To open our lab robot's door, the operator reaches under its lower rail and hooks the fingers behind a lip. This part forms the hollow for the fingers and keeps it shut off from the cabin, where there is aerosol and UV light.

In mm, x from the middle, y back from the door's face, z from the bench: the rail's underside is at z 118, the lip's back at y 3, and its finger hollows reach z 128 within x ±194. Fingers need 17 behind the lip. The tub's front sheet, y 2 to 3.2, has a notch open at its top, z 117: 400 wide there, 376 at z 95, lower corners of radius 14. A frame at y 10 to 16 is cut away 412 wide up to z 118 and 392 wide up to z 128; its doorway starts at z 133. The base plate is notched to x ±205.5 and y 24.5.

Only knocks load it. Quantity: 300 a year.

Nothing but a fingertip loads this part, and 300 a year don't pay for a mould, so it is milled from ABS and painted.

The hollow runs back to y 20.5, which gives 17.5 mm behind the door's lip. Behind it stands a 3 mm wall that ends 1 mm short of the base plate's notch. Under the rail, the mouth is about 21 mm high.

At the front, a 1.2 mm step fills the tub's notch with 0.1 mm of play and ends flush with the sheet. Behind the sheet the body is 4 mm larger at the sides and bottom, which hides the gap and gives a face to glue.

The fingers also need room above the tub's edge, behind the frame. There the back rises to z 133, level with the doorway's lower edge, and is hollowed only to z 128. The 5 mm that remain form a roof against the frame, so only seams of about 1 mm lead toward the cabin.

The model, in CadQuery:

```python
"""Pull recess.

Drawn as seen from the front: x is the brief's x, y is its z (up from the bench),
and z runs forward from the back of the tub's front sheet, the brief's y 3.2.
"""

import cadquery as cq

TUB_T = 1.2
FACE_Y = 2
FRAME_BACK = 16
DOORWAY = (-400, 400, 133, 452)
RECESS_HALF, RECESS_Z, SILL = 200, 95, 117
GRIP_TOP = 128
GRIP_BACK = 20.5


def recess_outline(grow):
    wide, low = RECESS_HALF + grow, RECESS_Z - grow
    points = [(-wide, SILL), (12 - wide, low), (wide - 12, low), (wide, SILL), (-wide, SILL)]
    return cq.Sketch().polygon(points).vertices("<Y").fillet(14 + grow).reset()


def layer(sketch, a, b):
    """Extrudes a sketch from a to b along z."""
    return cq.Workplane("XY", origin=(0, 0, a)).placeSketch(sketch).extrude(b - a)


floor, sill = (FACE_Y + TUB_T - y for y in (GRIP_BACK, FRAME_BACK))

# shuts the finger room behind the frame
back = cq.Workplane("XY", origin=(0, SILL, floor - 3)).box(
    2 * (RECESS_HALF + 4), DOORWAY[2] - SILL, sill - floor + 3, centered=(True, False, False)
)
finger_room = (
    cq.Workplane("XY", origin=(0, SILL, floor))
    .box(2 * (RECESS_HALF - 2.2), GRIP_TOP - SILL, -floor, centered=(True, False, False))
    .edges("|Z and >Y")
    .fillet(3)
)

result = (
    layer(recess_outline(-0.1), 0, TUB_T)
    .union(layer(recess_outline(4), floor - 3, 0))
    .union(back)
    .cut(layer(recess_outline(-2.2), floor, TUB_T))
    .cut(finger_room)
)
```
